A turntable with a hollow upright axis needs a fixed lining that keeps gear oil away from the cables in its middle. Heights run from the underside of the fixed carrier that holds it: there a recess 180 mm across and 8 mm deep has six M5 threads on a 165 mm circle, and above it a 152 mm bore runs up to 53 mm. A gear of 149 mm bore turns round the lining from 102 to 208 mm. A lip seal for a 145 mm shaft sits in the turning table from 215 to 228 mm, and is pushed on from above. Oil stands outside to about 204 mm, the table turns at up to 10 rpm either way, and at least 120 mm must stay clear inside. 200 are needed a year.

The seal fixes 145 mm outside and the cables want all the room inside, so I bore it to 136 mm. That leaves a 4.5 mm wall, enough for a lining that carries only oil and seal drag.

C45 hollow bar suits it: most of the bore is there already, and the steel takes induction hardening where the lip runs. That track, from 210 to 228.5 mm, is hardened and ground to 145 mm. Above it the end tapers to 138 mm at 236 mm, about 25° a side, so the lip spreads without being cut. The body below is 145.6 mm and clears the turning gear by 1.7 mm all round.

At the foot, a 178 mm flange, 8 mm thick, fills the recess and takes the six screws. A pilot with 0.08 mm of play centres the tube, because an eccentric track would work the lip at every turn. A groove in the pilot, 147.4 mm across and 4 mm wide, squeezes a 3 mm O-ring cord to 2.3 mm and closes the oil's other way out.

CAD program (CadQuery, mm):

```python
"""Centre tube."""

import cadquery as cq

CLEAR_BORE = 136
CLEARANCE = {3: 3.4, 4: 4.5, 5: 5.5, 6: 6.6, 8: 9, 12: 13.5, 14: 15.5, 16: 17.5}
LEAD_IN = 0.8
TUBE_D, TUBE_H = 145, 236
TUBE_FLANGE_D, TUBE_FLANGE_T, TUBE_PILOT_D, TUBE_PILOT_TOP = 178, 8, 152, 24
TUBE_GROOVE_Z, TUBE_GROOVE_W, TUBE_GROOVE_D, TUBE_SCREW_R, TUBE_PLAY = 14, 4, 147.4, 82.5, 0.08
TUBE_BODY_D, TRACK_Z, TUBE_TIP_D = TUBE_D + 0.6, (210, 228.5), 138  # the seal's ground track, and its lead-in to ISO 6194


def revolved(*points):
    """A round piece about Z; points are (r, z)."""
    return cq.Workplane("XZ").polyline(points).close().revolve(360, (0, 0, 0), (0, 1, 0))


def ring(bore, outside, low, high):
    return revolved((bore / 2, low), (outside / 2, low), (outside / 2, high), (bore / 2, high))


bore_r, flange_r = CLEAR_BORE / 2, TUBE_FLANGE_D / 2
pilot_r, track_r = (TUBE_PILOT_D - TUBE_PLAY) / 2, TUBE_D / 2

# From the flange up
tube = revolved(
    (bore_r, 2),
    (bore_r + 2, 0),
    (flange_r - 0.5, 0),
    (flange_r, 0.5),
    (flange_r, TUBE_FLANGE_T - 0.5),
    (flange_r - 0.5, TUBE_FLANGE_T),
    (pilot_r, TUBE_FLANGE_T),
    (pilot_r, TUBE_PILOT_TOP - LEAD_IN),
    (pilot_r - LEAD_IN, TUBE_PILOT_TOP),
    (TUBE_BODY_D / 2, TUBE_PILOT_TOP),
    (TUBE_BODY_D / 2, TRACK_Z[0] - 1),
    (track_r, TRACK_Z[0]),
    (track_r, TRACK_Z[1]),
    (TUBE_TIP_D / 2, TUBE_H),
    (bore_r + 0.4, TUBE_H),
    (bore_r, TUBE_H - 0.4),
)
groove = ring(TUBE_GROOVE_D, TUBE_PILOT_D + 1, TUBE_GROOVE_Z, TUBE_GROOVE_Z + TUBE_GROOVE_W)
holes = (
    cq.Workplane("XY")
    .polarArray(TUBE_SCREW_R, 0, 360, 6)
    .circle(CLEARANCE[5] / 2)
    .extrude(TUBE_FLANGE_T)
)

result = tube.cut(groove).cut(holes)
```
